One AA cell in a portable player needs a contact at its flat negative end that also leads the current to the circuit board. Measured from the cell's axis and the inner face of the bay's end wall, the cell's end stands 5.4 to 6 mm off the wall, depending on the cell; the wall is 1.2 to 1.5 mm thick and has a notch 1.2 mm wide, 4.5 mm to one side, with its floor 6.1 mm above the axis and a ceiling at 7.35 mm. Behind the wall, 5 mm from its inner face and in line with the notch, is a 1 mm hole in a 0.8 mm board whose top is 0.85 mm below the axis; the contact should press with 2.5 to 12 N, in 200,000 players a year.

Contact, spring and lead can be one wire, with no joint but the solder at the board. I use 0.8 mm spring steel, bent by machine and nickel-plated, so that it resists rust and takes solder.

The tail goes through the 1 mm hole and stands 1.5 mm out below the board. The wire then rises, crosses the wall in its notch with its top just under the ceiling, and comes down the inner face.

There it winds into a cone. Its half turns shrink from 4.5 to 1.7 mm radius, and neighbouring turns lie 1.4 mm apart, so they nest without touching when squeezed. The first half turn lies flat on the wall as a base, the last lies flat against the cell.

The cone is 6.4 mm deep over the wire when free. Cells squeeze it by 0.4 to 1 mm, which I estimate at 3 to 9 N, to be tested.

CAD program (CadQuery, mm):

```python
"""Minus battery spring. Z is up; the cell's axis runs along y at x = 44.5, z = 8.85, and the end wall's inner face is at y = 28.5."""

import cadquery as cq

BAY_HALF = 28.5
CELL_X = (29.7, 44.5)
CELL_Z = 8.85
CONTACT_WIRE, CONTACT_R, CONTACT_TOP_Z, TAIL_Y = 0.8, 4.5, 15.75, 33.5
MAIN_Z = 7.2
TAILS = [(x + CONTACT_R, TAIL_Y) for x in CELL_X]
CONTACT_Y = BAY_HALF - CONTACT_WIRE / 2
CORNER_R = 1.2
SPIRAL_RADII = [CONTACT_R, 3.8, 3.1, 2.4, 1.7]
CONE_DEEP = 5.6


def spiral(path, deep):
    """Half turns that grow smaller; the first and last lie flat."""
    rising = SPIRAL_RADII[1:-1]
    side = -1
    for r in SPIRAL_RADII:
        climb = deep / len(rising) if r in rising else 0
        path = path.tangentArcPoint((climb, 0, side * 2 * r))
        side = -side
    return path


def contact_path(tail, deep):
    """Up from the board, over the bay's end wall, and down into a spiral that rests on that wall."""
    foot, r = MAIN_Z - 1.5, CORNER_R
    path = (
        cq.Workplane("YZ", origin=(tail[0], 0, 0))
        .moveTo(tail[1], foot)
        .lineTo(tail[1], CONTACT_TOP_Z - r)
        .tangentArcPoint((-r, r))
        .lineTo(CONTACT_Y + r, CONTACT_TOP_Z)
        .tangentArcPoint((-r, -r))
        .lineTo(CONTACT_Y, CELL_Z)
    )
    return spiral(path, -deep).wire()


d = CONTACT_WIRE
path = contact_path(TAILS[1], CONE_DEEP)

result = (
    cq.Workplane("XY", origin=(*TAILS[1], MAIN_Z - 1.5))
    .circle(d / 2)
    .sweep(path)
)
```
